- "Slower" and "faster" keys for the pump of a hand-held pipette controller. One fitter builds each unit, so both keys should go in at once.
- Datum: underside of the housing's sloping cover, z = 0 and positive outward; x runs down the slope from the keys' centre line, y across it. All in mm.
- Cover: about 1.6 thick, with two openings, 4.8 in x by 8.8 in y, centred at y = ±5.5.
- Under each opening's centre stands a tactile switch. Its 3.5 plunger tops out at z = −1.65, travels 0.25 and needs 1.6 N.
- A display ends at x = −7.7 and reaches up to z = −1.15.
- Finger force 8 N at most; each key should survive 70 N.
- Wiped with 70% ethanol.
- Yearly need: 20,000 pairs.

Each key moves only 0.25 mm, so a bending strap can replace a hinge and a spring. Both keys hang by straps from one bar, 17.4 mm long, cemented under the cover. The bar ends 0.3 mm short of the display. The piece is injection moulded in ABS and gated on the bar, out of sight.

- **Strap:** 1.6 wide, 1.1 thick, 3.7 mm free. With E = 2,300 MPa and I = 0.18 mm⁴, the force at the key's centre is 3 × 2,300 × 0.18 × 0.25 / (6.0³ − 2.3³) = 1.5 N. With the switch's 1.6 N that makes about 3 N, well under 8.
- **Key:** 4.4 by 8.4 mm, which leaves 0.2 mm all round. A flange wider than the opening keeps it from being pulled out.
- **Underside:** two pockets core out the lump and leave a 1.1 mm rib over the plunger's middle.

There is no separate stop. A 70 N push goes into the switch: to be tested.

CAD program (build123d, mm):

```python
"""Speed key. Both keys in one moulding: each hangs by a strap on a bar that is cemented under the cover.

Here z = 0 is the keys' underside, which lies at KEY_Z from the cover's underside."""

from build123d import *

KEY_PITCH = 11
KEY_SIZE = (4.4, 8.4)
KEY_H = 4
KEY_Z = -1.65
STRAP_L, STRAP_W, STRAP_T, KEY_BAR_W = 3.8, 1.6, 1.1, 1.4  # the keys' hinges, and the bar that they hang on

length, width = KEY_SIZE
root = -length / 2 - STRAP_L
with BuildPart() as key:
    with BuildSketch():
        with Locations((0.3, 0)):
            RectangleRounded(length + 0.8, width + 1.2, 1.3)
        with Locations((root, 0)):
            Rectangle(STRAP_L + 1, STRAP_W, align=(Align.MIN, Align.CENTER))
    extrude(amount=STRAP_T)
    with BuildSketch(Plane.XY.offset(STRAP_T)):
        RectangleRounded(*KEY_SIZE, 1.2)
    extrude(amount=KEY_H - STRAP_T, taper=1)
    fillet(key.edges().group_by(Axis.Z)[-1], 0.4)
    with BuildSketch():  # cored out on both sides of the rib that presses the switch
        with GridLocations(0, 3.5, 1, 2):
            Rectangle(2.2, 2.4)
    extrude(amount=KEY_H - 1.1, taper=1, mode=Mode.SUBTRACT)
with BuildPart() as keys:
    with Locations((root, 0, 0)):
        Box(KEY_BAR_W, KEY_PITCH + width - 2, 0.05 - KEY_Z, align=(Align.MAX, Align.CENTER, Align.MIN))
    with GridLocations(0, KEY_PITCH, 1, 2):
        add(key.part)

result = keys.part
```
